At each end of its 90 degree swing, a yoke must strike a shock absorber. This piece does the striking, and tells two switches that it has arrived.

It lies on the rear cheek, which has two limbs at right angles. Datum: the swivel axis, x and y along the limbs, z up from the cheek's outer face. The cheek offers M4 threads with 6 mm centring sleeves at (24, 7) and (7, 24). Along each limb, 30 out and at z 8, a 3 mm plunger comes from the side away from the other limb. Fully pressed, its nose stands 9.2 from the limb's centre line; its stroke is 6.4. An 8 mm inductive switch stands 15 out on the same side, also at z 8, with its face 1.2 from the centre line at the stop. It senses steel at 1.5. On the side toward the other limb, a clip that begins 37.5 out holds two 2.2 mm sensor leads side by side, their middle 11.5 from the centre line; from there they run inward past this piece.

A stop takes up to 3.6 J, about 560 N on average, two million times in coolant mist. 200 a year.

Both ends strike the same yoke, so one L-shaped piece serves both. Repeated blows on a 3 mm plunger need a hard face: 16MnCr5, milled, case hardened, ground underneath and nickel plated against coolant.

Each arm ends in a round nose of 6 mm radius, its centre 3.2 to the plunger's side of the centre line. At mid stroke the nose is then level with the axis, and its path stays within about 6 degrees of the plunger's. A flat nose would meet the plunger on its edge.

The foot is 4 thick and 11 wide. A rib 3 thick rises to 12, so nose and rib cover the plunger and the whole face of the switch. The rib's flat lies on the limb's centre line, which gives the switch its 1.2 gap; 1 degree earlier the gap is just under 1.5.

Screw and sleeve sit beside each nose, so the blow has a short way into the cheek.

The part in build123d (millimetres):

```python
"""Stop lever. It lies on the rear cheek, and shares its x and y."""

from dataclasses import dataclass
from math import radians, tan
from build123d import *

CLEAR = {3: 3.4, 4: 4.5, 5: 5.5, 6: 6.6}
LEAD = 0.3  # lead-in at small seats
SLEEVE_D = 6
SLEEVE_L = 3
ABSORBER_X = 30
ABSORBER_STROKE = 6.4
LEVER_T = 4
LEVER_H = 12
LEVER_W = 11
LEVER_RIB = 3
LEVER_ROOT = 9
LEVER_NOSE_R = 6
LEVER_SCREW = (24, 7)
NOSE_LEAD = ABSORBER_STROKE / 2  # at mid stroke the nose is level with the axis, so its path is tangent to the plunger
PZ = (0, 0, 1)
NZ = (0, 0, -1)


@dataclass(frozen=True)
class Bore:
    """Equal holes: their mouths, their way into the metal, and the steps that they are cut in."""

    name: str
    spots: list
    along: tuple
    d: float  # of the drill; none for a counterbore or a chamfer alone
    deep: float  # of its full diameter
    point: int = 140
    tap: tuple = ()  # size, pitch, depth
    ream: tuple = ()  # diameter, depth
    seat: tuple = ()  # diameter and depth of a flat counterbore
    mouth: float = 0  # diameter of a 90 degree countersink or lead-in

    @property
    def tip(self):
        return self.deep + self.d / 2 * tan(radians(90 - self.point / 2))

    def solid(self):
        steps = [s for s in (self.seat, self.tap[::2], self.ream, (self.d, self.deep)) if s and s[0]]
        corners, z = [(0, 0)], 0
        if self.mouth:
            z = (self.mouth - (steps[0][0] if steps else 0)) / 2
            corners += [(self.mouth / 2, 0)]
        for d, depth in steps:
            if depth > z:
                corners += [(d / 2, z), (d / 2, depth)]
                z = depth
        corners += [(0, max(z, self.tip))]
        return Solid.revolve(Face(Wire.make_polygon([(r, 0, h) for r, h in corners])), 360, Axis.Z)


def reamed(name, spots, along, d, depth, **more):
    return Bore(name, spots, along, round(d - 0.2, 1), depth + 0.5, ream=(d, depth), mouth=round(d + 2 * LEAD, 1), **more)


def sleeve_seat(spots, along):
    return reamed("sleeve seat", spots, along, SLEEVE_D, SLEEVE_L / 2 + 0.2, point=180)


def drill(bores):
    """Cuts a table of holes into the part that is being built."""
    for bore in bores:
        with Locations(*[Plane(spot, z_dir=bore.along) for spot in bore.spots]):
            add(bore.solid(), mode=Mode.SUBTRACT)


def outline(*corners):
    """A face through corners (x, y) or (x, y, radius)."""
    area = sum(a[0] * b[1] - b[0] * a[1] for a, b in zip(corners, corners[1:] + corners[:1]))
    face = Face(Wire.make_polygon([c[:2] for c in (corners if area > 0 else corners[::-1])]))
    for x, y, radius in (c for c in corners if len(c) == 3):
        face = face.fillet_2d(radius, [face.vertices().sort_by_distance((x, y, 0))[0]])
    return face


LEVER_SCREWS = [LEVER_SCREW, LEVER_SCREW[::-1]]
LEVER_HOLES = [
    Bore("lever screws", [(x, y, LEVER_T) for x, y in LEVER_SCREWS], NZ, CLEAR[4], LEVER_T + 0.5),
    sleeve_seat([(x, y, 0) for x, y in LEVER_SCREWS], PZ),
]


def lever_outline(rib=False):
    """Of its foot, or of the rib that stands on it. Each arm has a flat for a proximity switch and ends in a round nose; the leads pass its rounded back."""
    near, far, width = ABSORBER_X - LEVER_NOSE_R, ABSORBER_X + LEVER_NOSE_R, LEVER_RIB if rib else LEVER_W
    arm = [(LEVER_ROOT, 0), (near, 0, 3), (near, -NOSE_LEAD), (far, -NOSE_LEAD), (far, width, 2 if rib else LEVER_W - LEVER_RIB)] + [(LEVER_ROOT + 1.5, width, 3)] * rib
    with BuildSketch() as sketch:
        add(outline(*arm, *[(width, width, 3)] * (not rib), *[(y, x, *radius) for x, y, *radius in arm[::-1]]))
        with Locations((ABSORBER_X, -NOSE_LEAD), (-NOSE_LEAD, ABSORBER_X)):
            Circle(LEVER_NOSE_R)
    return sketch.sketch


with BuildPart() as part:
    extrude(lever_outline(), LEVER_T, dir=PZ)
    extrude(lever_outline(rib=True), LEVER_H, dir=PZ)  # its root is milled with a 0.5 fillet for the quench; drawn sharp
    drill(LEVER_HOLES)

result = part.part
```
